- Joins the drive housing to the base of a belt-driven linear module and closes the base's end. One per module, 500 a year.
- Positions are (across, up) in mm, from the module's centre line and the machine frame.
- Base: end face 140 wide, 56 high, M4 threads at (±36, 11), (±64.5, 20), (±64.5, 47). Only the base may touch the frame. A roof cover above it reaches 84.
- Housing, on the other face: covers −40 to 53 across, 2 to 88 up. M5 threads at (±21, 28) and (±10, 74), screwed from the base side. The upper pair also holds the cover's support block.
- Belt, 20 wide and centred, passes through between heights 30.5 and 65.1.
- Two bumpers on the base side at (±31, 57), with M6 x 12 studs. After a control fault they push outward with an estimated 11.5 kN together.
- Room: ±85 across, 88 up.

The bumper hit decides this plate. It is milled from 6061-T6 flat bar, 14 mm thick, which holds the 12 mm studs without their tips reaching the housing.

Each bumper pushes with 5.75 kN, 33.5 mm inside the outer screws. Taken as a beam across the width, the plate is weakest at the window, through an upper housing hole, where 39 mm of height is left: 193 N m / (39 x 14²/6) is about 150 MPa, against a yield of about 240.

All six M4 screws lie below the bumpers. Tipping about the lower edge loads the top pair with about 5.7 kN each, so they must be class 12.9. All six heads are sunk 4.5 mm, because the housing covers the lowest two.

The window is 30 x 40 mm and leaves 5 mm beside the belt. Its 7.5 mm corners suit a 12 mm cutter. The outline closes the end up to the cover's top at 84 mm, and starts 0.5 mm above the frame so that the base alone seats.

The model, in CadQuery:

```python
"""End plate."""

import cadquery as cq

WIDTH, HEIGHT = 140, 84
FOOT_R = 2
STAND_OFF = 0.5  # the plate stays clear of the machine frame
BASE_SCREWS = [(s * y, z) for s in (-1, 1) for y, z in ((36, 11), (64.5, 20), (64.5, 47))]
AXIS_Z = 48
BUMPER_THREAD = 6
BUMPERS = [(s * 31, 57) for s in (-1, 1)]
PLATE_T, PLATE_CORNER = 14, 7
WINDOW_W, WINDOW_H, WINDOW_R = 30, 40, 7.5
LOW_SCREWS, HIGH_SCREWS = [(-21, 28), (21, 28)], [(-10, 74), (10, 74)]
SCREW = {3: (0.5, 3.4, 6.5, 3.5, 5.5, 2.5), 4: (0.7, 4.5, 8, 4.5, 7, 3), 5: (0.8, 5.5, 9.5, 5.5, 8.5, 4), 6: (1, 6.6, 11, 6.5, 10, 5)}


belt_window = (
    cq.Workplane("YZ")
    .center(0, AXIS_Z)
    .rect(WINDOW_W, WINDOW_H)
    .extrude(PLATE_T)
    .edges("|X")
    .fillet(WINDOW_R)
)

end = (
    cq.Workplane("YZ")
    .center(0, (STAND_OFF + HEIGHT) / 2)
    .rect(WIDTH, HEIGHT - STAND_OFF)
    .extrude(PLATE_T)
    .edges("|X and >Z")
    .chamfer(PLATE_CORNER)
    .edges("|X and <Z")
    .fillet(FOOT_R)
    .cut(belt_window)
)

end = (
    end.faces(">X")
    .workplane(origin=(0, 0, 0))
    .pushPoints(BASE_SCREWS)
    .cboreHole(SCREW[4][1], SCREW[4][2], SCREW[4][3])
    .pushPoints(LOW_SCREWS + HIGH_SCREWS)
    .hole(SCREW[5][1])
    .pushPoints(BUMPERS)
    .hole(BUMPER_THREAD)
)

result = end
```
